Please design the holder for a serving robot's battery. The pack is 150 wide, 230 long and 76 high, weighs 4.6 kg, and must slide out rearward.

Datum: on the chassis, under the pack's middle; x across, y rearward, z up. The chassis has M5 threads at (±91,±94). Foam pads, 3.3 mm thick when squeezed, sit on the pack's front and rear faces at z 47 to 71. Behind the rear pads a removable strap, 204 × 24 mm, closes the holder; its M4 screws lie at x ±91, z 59.

A 6 mm motor cable rises on each side at x ±95, y −40, through the chassis. Suspension parts begin at x ±109, and a deck lies at z 94. Over thresholds allow 3 g, or 135 N, in any direction. 4,000 a year.

The pack needs guidance on three sides, a stop at the front and a free way out behind. A tunnel bent from 2 mm DC01 gives all of that in one piece: laser-cut, bent, zinc-plated.

Inside it measures 152 × 77 mm, so the pack slides with 1 mm of play on each side and above. The front flap stands 3.3 mm ahead of the pack, the thickness of the squeezed pads. Under 135 N, acting 18 mm below the roof, it bends with 2.4 N m over 140 mm of width: 26 MPa.

At the rear, two ears turn outward and leave the full 152 mm open. Self-clinching M4 nuts in them take the strap, because 2 mm of sheet is too thin for a thread.

Below z 47 the sides are cut away over the middle 156 mm. That leaves four feet at the chassis screws and lets the motor cables pass. A window in the roof saves weight.

CAD program (FreeCAD, mm):

```python
"""Cradle. A tunnel over the battery, with a stop at the front and two ears for the strap at the rear. Its origin lies under the battery's middle."""

import FreeCAD as App
import Part
from FreeCAD import Vector
from math import sin, tan

SIDES = (1, -1)  # the robot's left is +x; its front faces -y
CLEARANCE = {3: 3.4, 4: 4.5, 5: 5.5, 6: 6.6, 8: 9}  # ISO 273 medium
SHEET_T = 2
PAD_FITTED = 3.3
PAD_SIZE = (44, 24)
PAD_H = 59
BATTERY = (150, 230, 76)
CRADLE_HALF, CRADLE_H, CRADLE_END, CRADLE_LIP = BATTERY[0] / 2 + 1, BATTERY[2] + 1, BATTERY[1] / 2 + PAD_FITTED, 26
CRADLE_SCREW_X = CRADLE_HALF + 15
CRADLE_SCREWS = [(s * CRADLE_SCREW_X, t * 94) for s in SIDES for t in SIDES]
CLINCH = {3: (4.2, 6.3, 1.5), 4: (5.4, 7.9, 2)}  # self-clinching nuts and standoffs: hole, body, height of the nut

X, Y, Z = Vector(1, 0, 0), Vector(0, 1, 0), Vector(0, 0, 1)
XZ = App.Rotation(X, Z, -Y, "XYZ")
YZ = App.Rotation(Y, Z, X, "XYZ")


def outline(corners):
    """A closed outline through corners (x, y) or (x, y, radius)."""
    points = [Vector(c[0], c[1], 0) for c in corners]
    ends = []
    for k, corner in enumerate(corners):
        here, radius = points[k], corner[2] if len(corner) > 2 else 0
        if not radius:
            ends.append((here, None, here))
            continue
        back = (points[k - 1] - here).normalize()
        on = (points[(k + 1) % len(points)] - here).normalize()
        half = back.getAngle(on) / 2
        reach = radius / tan(half)
        crown = here + (back + on).normalize() * (radius / sin(half) - radius)
        ends.append((here + back * reach, crown, here + on * reach))
    edges = []
    for (start, crown, end), following in zip(ends, ends[1:] + ends[:1]):
        if crown is not None:
            edges.append(Part.Arc(start, crown, end).toShape())
        if (following[0] - end).Length > 1e-6:
            edges.append(Part.LineSegment(end, following[0]).toShape())
    return Part.Face(Part.Wire(edges))


def shifted(corners, by):
    """An open line of corners, moved to its left; its radii stay concentric."""
    points = [Vector(c[0], c[1], 0) for c in corners]
    lefts = [Z.cross(b - a).normalize() for a, b in zip(points, points[1:])]
    moved = []
    for corner, here, a, b in zip(corners, points, lefts[:1] + lefts, lefts + lefts[-1:]):
        spot, radius = here + (a + b) * (by / (1 + a.dot(b))), corner[2] if len(corner) > 2 else 0
        moved.append((spot.x, spot.y, radius - by * (1 if a.cross(b).z > 0 else -1) if radius else 0))
    return moved


def bent(outside, thickness):
    """Section of bent sheet: corners of one face, the metal on their left, inside radius one thickness."""
    middle = [(x, y, 1.5 * thickness if 0 < k < len(outside) - 1 else 0) for k, (x, y, _) in enumerate(shifted(outside, thickness / 2))]
    return outline(shifted(middle, -thickness / 2) + shifted(middle, thickness / 2)[::-1])


def pad(width, height, radius):
    return outline([(s * width / 2, t * height / 2, radius) for s, t in ((1, 1), (-1, 1), (-1, -1), (1, -1))])


def extruded(face, plane, amount):
    """A face drawn in XY, extruded by amount each way and turned onto a plane."""
    solid = face.translated(Vector(0, 0, -amount)).extrude(Vector(0, 0, 2 * amount))
    return solid.transformed(App.Placement(Vector(), plane).toMatrix())


def holes(places, diameter, depth, way=Z):
    """Cylinders to cut from each place along way."""
    return [Part.makeCylinder(diameter / 2, depth, Vector(*place), way) for place in places]


def hat(half, height, lip, thickness):
    """A top-hat section whose brim lies on z = 0; half and height are inside sizes."""
    return bent([(-half - lip, 0), (-half, 0), (-half, height), (half, height), (half, 0), (half + lip, 0)], thickness)


half, low = CRADLE_END - 4 * SHEET_T, PAD_H - PAD_SIZE[1] / 2

tunnel = extruded(hat(CRADLE_HALF, CRADLE_H, CRADLE_LIP, SHEET_T), XZ, half)
stop = extruded(bent([(-CRADLE_END, low - 2), (-CRADLE_END, CRADLE_H), (-half, CRADLE_H)], SHEET_T), YZ, CRADLE_HALF - 6)
ear = bent([(CRADLE_HALF + CRADLE_LIP, CRADLE_END), (CRADLE_HALF, CRADLE_END), (CRADLE_HALF, half)], SHEET_T)
ear = ear.translated(Vector(0, 0, low)).extrude(Vector(0, 0, PAD_SIZE[1]))
cradle = tunnel.multiFuse([stop, ear, ear.mirror(Vector(), X)]).removeSplitter()

cradle = cradle.cut(extruded(pad(156, 2 * low, 10), YZ, 2 * CRADLE_HALF))
cradle = cradle.cut(pad(110, 170, 12).translated(Vector(0, 0, CRADLE_H)).extrude(Vector(0, 0, SHEET_T)))
screws = holes([(x, y, 0) for x, y in CRADLE_SCREWS], CLEARANCE[5], SHEET_T)
nuts = holes([(s * CRADLE_SCREW_X, CRADLE_END, PAD_H) for s in SIDES], CLINCH[4][0], SHEET_T, -Y)
for hole in screws + nuts:
    cradle = cradle.cut(hole)

result = cradle.removeSplitter()
Part.show(result)
```
